Under the stern of a 4.7 kg salvage boat, one part must close the slot through which the propeller's tube leaves the hull, hold that tube, and let the boat stand ashore. In mm, y forward from the transom, z up from the keel line:

- Slot: 118.4 x 14.4, round ends, y 104 to 222, in formed skin that is drawn at its mean of 2.5 but thins to about 1.5 in the bilges.
- Hull outside along the slot: z 42.4 at y 104, 34.5 at 133, 25.8 at 163, 17.5 at 193, 9 at 222.
- Tube: 10 outside. Its axis passes y 80, z 22.5 and rises 4° forward; its aft end is 18 ahead of that point.
- A bush flange of 12 diameter at the tube's end passes on 10 N of thrust.
- The propeller, 42 in diameter, turns at y 80.
- Ashore, up to half the boat's weight rests here.
- Always wet; must not leak. 60 a year.

A sloping tube breaks through a curved bottom here, which would be awkward to mould or mill for 60 boats. Powder-printed PA12 makes tube seat, plug and fin in one piece, which is then painted.

The plug is 118 x 14 and fills the slot with 0.2 all round for epoxy. Outside, a flange 2 thick laps the skin by 10, so the joint does not rely on the slot's thin edge. Ashore, the boat's weight presses the flange on.

The tube lies in a boss of 13.6 diameter with a 10.2 bore. The boss ends flush with the tube, and its rim stops the bush flange. If it took all 10 N on that 31 mm² ring, the pressure would be 0.3 MPa.

The fin is 5 thick and flat at z 0 for 72 of its length. Half the boat, 23 N, puts 0.06 MPa on it, and the propeller's tips stay 1.5 higher. Its leading edge slopes up to the hull.

The model, in FreeCAD:

```python
"""Skeg."""

import math
import FreeCAD as App
import Part
from FreeCAD import Vector

HALF_BEAM = 100
DECK = 100  # main deck above the keel
BOW_Y = 575
BOW_R = 350
BOND = 0.2
LINES = [(-10, 55, 62, 2), (80, 47, 57, 2.5), (170, 24, 42, 4), (255, 3, 35, 5.3), (320, 0, 34, 5.6), (450, 0, 37, 5.8),
         (520, 1, 58, 5.2), (580, 5, 88, 3.9), (640, 15, 102, 2.6), (700, 37, 103, 1.8), (745, 62, 103, 1.5), (795, 94, 103, 1.4)]
STEM_R = 6
PROPELLER_Y, PROPELLER_Z, SHAFT_SLOPE = 80, 22.5, 4
STERN_TUBE_D = 10
STERN_TUBE_START = 18
SKEG_Y0, SKEG_Y1, SKEG_W, SKEG_WEB = 104, 222, 14, 5
SKEG_LAP, SKEG_FLANGE_T = 10, 2


def sin(degrees):
    return math.sin(math.radians(degrees))


def cos(degrees):
    return math.cos(math.radians(degrees))


def tan(degrees):
    return math.tan(math.radians(degrees))


def lines_at(y):
    """Keel height, chine height and fullness at y, faired through LINES without overshoot."""
    def rate(i, column):
        i = min(max(i, 0), len(LINES) - 2)
        return (LINES[i + 1][column] - LINES[i][column]) / (LINES[i + 1][0] - LINES[i][0])

    k = max(i for i in range(len(LINES) - 1) if LINES[i][0] <= y or i == 0)
    h = LINES[k + 1][0] - LINES[k][0]
    t, values = (y - LINES[k][0]) / h, []
    for c in (1, 2, 3):
        p, q = (2 * a * b / (a + b) if a * b > 0 else 0 for a, b in ((rate(k - 1, c), rate(k, c)), (rate(k, c), rate(k + 1, c))))
        values.append((1 + 2 * t) * (1 - t) ** 2 * LINES[k][c] + t * (1 - t) ** 2 * h * p + t * t * (3 - 2 * t) * LINES[k + 1][c] + t * t * (t - 1) * h * q)
    return values


def half_breadth(y, inset=0):
    return HALF_BEAM - BOW_R + math.sqrt((BOW_R - inset) ** 2 - max(y - BOW_Y, 0) ** 2)


def bottom(x, y, inset=0):
    """Height of the hull's bottom, or of a face that lies inset inside it."""
    if inset:
        return bottom(x, y) + inset * math.hypot(1, bottom(x + 0.5, y) - bottom(x - 0.5, y), bottom(x, y + 0.5) - bottom(x, y - 0.5))
    keel, chine, full = lines_at(y)

    def rise(out):
        return math.hypot(out, STEM_R) ** full - STEM_R ** full

    return keel + (chine - keel) * rise(x) / rise(half_breadth(y))


def shaft_height(y):
    return PROPELLER_Z + (y - PROPELLER_Y) * tan(SHAFT_SLOPE)


SHAFT_WAY = Vector(0, cos(SHAFT_SLOPE), sin(SHAFT_SLOPE))


def on_shaft(along):
    return Vector(0, PROPELLER_Y, PROPELLER_Z) + SHAFT_WAY * along


def along_keel(low, high, lap):
    """A plate that follows the hull's bottom, low to high above it, and reaches lap beyond the skeg."""
    ys = [SKEG_Y0 - lap - 2 + k * (SKEG_Y1 - SKEG_Y0 + 2 * lap + 4) / 14 for k in range(15)]
    lower = [Vector(0, y, bottom(0, y) + low) for y in ys]
    upper = [Vector(0, y, bottom(0, y) + high) for y in ys]
    under, over = Part.BSplineCurve(), Part.BSplineCurve()
    under.interpolate(lower)
    over.interpolate(upper)
    profile = Part.Face(Part.Wire([
        under.toShape(),
        Part.LineSegment(lower[-1], upper[-1]).toShape(),
        over.toShape(),
        Part.LineSegment(upper[0], lower[0]).toShape(),
    ]))
    width = SKEG_W + lap
    strip = profile.extrude(Vector(width, 0, 0)).fuse(profile.extrude(Vector(-width, 0, 0)))
    return strip.common(skeg_plan(lap).extrude(Vector(0, 0, DECK)))


def skeg_plan(lap):
    r = SKEG_W / 2 + lap
    y0, y1, z = SKEG_Y0 + SKEG_W / 2, SKEG_Y1 - SKEG_W / 2, -1
    return Part.Face(Part.Wire([
        Part.LineSegment(Vector(r, y0, z), Vector(r, y1, z)).toShape(),
        Part.Arc(Vector(r, y1, z), Vector(0, y1 + r, z), Vector(-r, y1, z)).toShape(),
        Part.LineSegment(Vector(-r, y1, z), Vector(-r, y0, z)).toShape(),
        Part.Arc(Vector(-r, y0, z), Vector(0, y0 - r, z), Vector(r, y0, z)).toShape(),
    ]))


# the fin, on which the stern rests ashore
outline = [(SKEG_Y0 + 6, 0), (SKEG_Y1 - 40, 0), (SKEG_Y1 - 8, bottom(0, SKEG_Y1 - 8) - 1), (SKEG_Y1 - 8, shaft_height(SKEG_Y1)),
           ((SKEG_Y0 + SKEG_Y1) / 2, bottom(0, (SKEG_Y0 + SKEG_Y1) / 2) + 3), (SKEG_Y0 + 2, bottom(0, SKEG_Y0 + 2) + 3), (SKEG_Y0 + 2, 12)]
points = [Vector(-SKEG_WEB / 2, y, z) for y, z in outline]
fin = Part.Face(Part.makePolygon(points + points[:1])).extrude(Vector(SKEG_WEB, 0, 0))

boss = Part.makeCylinder((SKEG_W - 0.4) / 2, SKEG_Y1 - SKEG_Y0, on_shaft(STERN_TUBE_START), SHAFT_WAY)
plug = along_keel(-1, 6, 0)  # the plug that fills the slot in the hull
flange = along_keel(-BOND - SKEG_FLANGE_T, -BOND, SKEG_LAP)  # its flange laps the skin outside, and the boat's weight presses it on
bore = Part.makeCylinder((STERN_TUBE_D + BOND) / 2, SKEG_Y1, on_shaft(0), SHAFT_WAY)

skeg = fin.multiFuse([boss, plug, flange]).removeSplitter().cut(bore)

result = skeg
Part.show(result)
```
